When our pool robot is lifted out, the filtered water above its mesh has to run off. In the pool the same openings must stay shut, or the pump would draw unfiltered water. Suction comes from above and water also stands below. Out of the pool, 20 mm of water on top should open the part by at least 30 degrees.

It closes three windows in a flat plastic roof 3 mm thick, from below. Datum is the middle window's centre on the underside. Each window is 12 mm wide and 10.5 mm deep, at 14 mm pitch. Two 3 mm holes lie 9 mm inboard of the centre line, at ±17.5 mm. The chimney underneath is 46 mm wide; its inner wall is 12.5 mm inboard, and the outer wall at least 8 mm outboard.

Chlorinated water, sun when drying. 100,000 a year, as each robot has two.

The pressure does the work if the part is a soft leaf under the roof: suction pulls it shut, and the water's weight pushes it open. Silicone keeps its softness in chlorinated water.

The leaf is 44 × 18.8 × 0.7 mm. It overlaps the windows by 2 mm at the ends and along the free edge, and leaves 1 mm to the chimney at each side. Twenty millimetres of water on three windows weighs 0.074 N, which gives about 0.46 N mm at the bending line. That moment fades to nothing at the free edge, so in 40 Shore A silicone (E about 1.7 MPa) thirty degrees there takes about 0.29 N mm at 0.7 mm thick. A 1 mm leaf would need about 0.85 N mm, and open only about 16 degrees.

Two studs are moulded on, 3 mm across with a 3 mm grip for the roof. Their heads are 4 mm across and taper to 1.8 mm, so they find the hole, and hold once they are through. The taper alone enters the 3 mm deep hole by only 1.1 mm before the head jams, and leaves nothing to grip from above. So each tip runs on into a tail 1.8 mm across and 12 mm long. About 10 mm of it then stands above the roof to pull the head through by, and the tail is cut off after fitting. No loose fasteners can fall into the filter. The studs rule out cutting from sheet, so the part is pressed in a mould, and the heads strip out of the cavity.

CAD program (FreeCAD, mm):

```python
"""Drain flap. Local z = 0 is its seat, the underside of the roof; +Y points outboard, and the brief's datum lies at (0, 101.25, 0). Suction holds it shut; out of the pool it lets the filtered water go."""

import FreeCAD as App
import Part
from FreeCAD import Vector

SIDES = (1, -1)
SEAM_Z = 94
LIP_Z = 97
FLAP_T = 0.7  # 20 mm of water must bend it by 30 degrees
TAIL_L = 12  # pulls a stud's head through the roof, and is cut off after fitting
DRAIN_FLAP_HALF, DRAIN_FLAP_Y, DRAIN_STUDS, DRAIN_STUD_D = 22, (89.7, 108.5), [(s * 17.5, 92.3) for s in SIDES], 3

r, grip = DRAIN_STUD_D / 2, LIP_Z - SEAM_Z

flap = Part.makeBox(2 * DRAIN_FLAP_HALF, DRAIN_FLAP_Y[1] - DRAIN_FLAP_Y[0], FLAP_T,
                    Vector(-DRAIN_FLAP_HALF, DRAIN_FLAP_Y[0], -FLAP_T))
flap = flap.makeFillet(2, [e for e in flap.Edges if abs(e.Length - FLAP_T) < 1e-6])

studs = []
for x, y in DRAIN_STUDS:
    studs += [
        Part.makeCylinder(r, grip, Vector(x, y, 0)),
        Part.makeCylinder(r + 0.5, 0.5, Vector(x, y, grip)),
        Part.makeCone(r + 0.5, r - 0.6, 2, Vector(x, y, grip + 0.5)),
        Part.makeCylinder(r - 0.6, TAIL_L, Vector(x, y, grip + 2.5)),
    ]

result = flap.multiFuse(studs).removeSplitter()
Part.show(result)
```
